Design the nut that clamps a centrifuge rotor to its motor shaft and pushes it off again. It stays in the rotor for good. Heights are from the nut's seat when tight.
- Shaft: M8 stud, reaching up to 8 mm.
- Seat: a disc spring, 18 mm outside and 8.4 mm inside.
- Pocket: 19.2 mm bore. After the nut is dropped in, a ring of 16.3 mm bore closes the pocket from 8.5 to 15.5 mm.
- Release: the nut rises, meets the ring from below and must still have at least 2 mm of stud to push with.
- Lid knob: passes over the nut with a 21 mm bore, whose upper end lies at 34.5 mm. The nut must be within reach there.
- Tool: 6 mm hexagon key, 5 N·m, giving about 3 kN.
- Washed and autoclaved with the rotor; 1,000 needed yearly.

The nut has two jobs, pressing down and pushing up, and one collar does both. At 18.8 mm it fits the pocket and can't pass the 16.3 mm ring. At 3.5 mm thick it rises 5 mm before it meets the ring, which leaves 3 mm of stud for the push.

The head is 16 mm, so the ring can be fitted over it. Between head and collar the shank is 14 mm, giving 1.15 mm of clearance inside the ring. An overall height of 36 mm brings the head 1.5 mm above the end of the knob's bore, where the key finds it with the lid on.

It is turned from stainless 303, which cuts freely and stands washing. The thread is 13 mm deep for 8 mm of stud, so the stud can't bottom, and the core hole runs on to 17 mm for the tap. The 7 mm socket is broached over a 6.1 mm pilot hole that goes 1.5 mm deeper and takes the chips.

CAD program (FreeCAD, mm):

```python
"""Rotor nut."""

import math

import FreeCAD as App
import Part
from FreeCAD import Vector

EDGE = 0.5
NUT_D, NUT_H, NUT_ROUND = 16, 36, 0.8
WAIST_D, WAIST_TOP = 14, 20
NUT_COLLAR_D, NUT_COLLAR_T = 18.8, 3.5
SOCKET_AF, SOCKET_DEPTH = 6, 7  # hexagon key 6
SHAFT_THREAD = 8
THREAD_DEPTH = 13
CORE_D, CORE_DEPTH, PILOT_D, PILOT_DEPTH = 6.8, 17, 6.1, 8.5


def outline(corners):
    """A closed outline through (x, z) or (x, z, radius) corners."""
    points = [Vector(corner[0], 0, corner[1]) for corner in corners]
    bends = []
    for i, corner in enumerate(corners):
        point = points[i]
        if len(corner) == 2:
            bends.append((point,))
            continue
        radius = corner[2]
        back = (points[i - 1] - point).normalize()
        ahead = (points[(i + 1) % len(points)] - point).normalize()
        half = back.getAngle(ahead) / 2
        inward = (back + ahead).normalize()
        reach = radius / math.tan(half)
        bends.append((point + back * reach,
                      point + inward * (radius / math.sin(half) - radius),
                      point + ahead * reach))
    edges = []
    for bend, following in zip(bends, bends[1:] + bends[:1]):
        if len(bend) == 3:
            edges.append(Part.Arc(*bend).toShape())
        edges.append(Part.makeLine(bend[-1], following[0]))
    return Part.Face(Part.Wire(edges))


def turned(*corners):
    """The solid of revolution of a half section in (radius, height)."""
    return outline(corners).revolve(Vector(0, 0, 0), Vector(0, 0, 1), 360)


NUT_SIDE = [(NUT_D / 2, NUT_H, NUT_ROUND), (NUT_D / 2, WAIST_TOP + (NUT_D - WAIST_D) / 2), (WAIST_D / 2, WAIST_TOP), (WAIST_D / 2, NUT_COLLAR_T, EDGE),
            (NUT_COLLAR_D / 2, NUT_COLLAR_T)]

nut = turned((0, NUT_H), *NUT_SIDE, (NUT_COLLAR_D / 2, 0, EDGE), (0, 0))
nut = nut.cut(Part.makeCylinder(CORE_D / 2, CORE_DEPTH))
nut = nut.cut(Part.makeCylinder(SHAFT_THREAD / 2, THREAD_DEPTH))

socket_r = SOCKET_AF / 2 / math.cos(math.radians(30))
hexagon = [Vector(socket_r * math.cos(math.radians(60 * i)), socket_r * math.sin(math.radians(60 * i)), NUT_H) for i in range(6)]
socket = Part.Face(Part.makePolygon(hexagon + hexagon[:1])).extrude(Vector(0, 0, -SOCKET_DEPTH))
nut = nut.cut(socket)
nut = nut.cut(Part.makeCylinder(PILOT_D / 2, PILOT_DEPTH, Vector(0, 0, NUT_H - PILOT_DEPTH)))

result = nut
Part.show(result)
```
